A field robot carries its battery, control and leaf boxes on bars that lie along the cross rails of its deck. Design the bar for the two outer rails.

Datum: the middle of the rail's top face, x along the rail.
- The rail is 40 mm wide and 1,460 mm long, with M6 slot nuts on its centre line at x = -450, 0 and 450.
- The boxes have M6 threads in their floors, 45 mm outboard of the rail's centre line, at x = ±100, ±300 and ±500. Their screws come from below, past the rail. The front rail uses all six places, the one at -500 for the radio; the rear rail uses only 100 and 300.
- The box floors stand 20 mm above the rail, level with another bar.
- Load: 250 N of boxes, three times that over bumps.
- Outdoors, in rain. No open ends where a hand or wasps can get in; push-in plugs may be bought.
- Number needed: 20 a year.

The box screws lie 25 mm beyond the rail's edge, so the bar must overhang and stay flat on top. A stock aluminium tube of 80 x 20 x 2 mm does both. It is sawn to the rail's 1,460 mm, drilled and anodised.

Its centre lies 25 mm outboard of the rail's. Over a bump, 750 N at the box screws levers on the rail's edge and pulls 750 x 25 / 20 = 940 N on the three rail screws, about 310 N each.

A screw through a thin tube would crush it. At each box screw the upper wall therefore has a 12 mm hole for a spacer sleeve, which stands on the lower wall and meets the box floor. The screw clamps only the lower wall and the sleeve. The same 12 mm holes over the rail screws let their heads drop in and bear on the lower wall. Plain sawn ends take the bought plugs.

The plugs alone don't shut the bar. Wasps and rain would still get in by the 12 mm holes over the rail screws, and on the rear rail by the four box screw places that stay empty, which are open 12 mm above and 6.6 mm below. So a self-adhesive aluminium foil disc of 20 mm covers each rail screw's hole, and each empty place above and below: three discs on the front bar and eleven on the rear one. They are stuck on when the rail screws are tight and before the boxes go on. They hold by 4 mm all round a 12 mm hole, and at 0.1 mm thick they leave the top flat enough for the boxes.

CAD program (CadQuery, mm):

```python
"""Deck bar."""

import cadquery as cq

CLEAR = {3: 3.4, 4: 4.5, 5: 5.5, 6: 6.6, 8: 9, 10: 11}
BAR_W = 80
BAR_H = 20
BAR_WALL = 2
BAR_L = 1460
BAR_OVERHANG = 25  # its middle from the rail's
BAR_SCREWS_X = (-500, -300, -100, 100, 300, 500)  # from the middle of the deck
BAR_FIXING_X = (-450, 0, 450)
BAR_SCREWS_Y = 20
BAR_ACCESS = 12


def tube(length, w, h, wall, r):
    outer = cq.Workplane("XY").box(length, w, h).edges("|X").fillet(r)
    return outer.cut(cq.Workplane("XY").box(length, w - 2 * wall, h - 2 * wall))


def deck_bar(length):
    """Lies on a rail and overhangs it toward -y; the boxes are screwed on from below.

    The origin is the tube's middle: the middle of the rail's top face is at y = 25, z = -10.
    """
    return (
        tube(length, BAR_W, BAR_H, BAR_WALL, 1)
        .faces(">Z")
        .workplane(origin=(0, 0, 0))
        .tag("top")
        .pushPoints([(x, -BAR_SCREWS_Y) for x in BAR_SCREWS_X])
        .cboreHole(CLEAR[6], BAR_ACCESS, BAR_WALL)  # for a sleeve that takes the screw's pull
        .workplaneFromTagged("top")
        .pushPoints([(x, BAR_OVERHANG) for x in BAR_FIXING_X])
        .cboreHole(CLEAR[6], BAR_ACCESS, BAR_WALL)  # for the screw's head; a foil disc then covers it
    )


result = deck_bar(BAR_L)
```
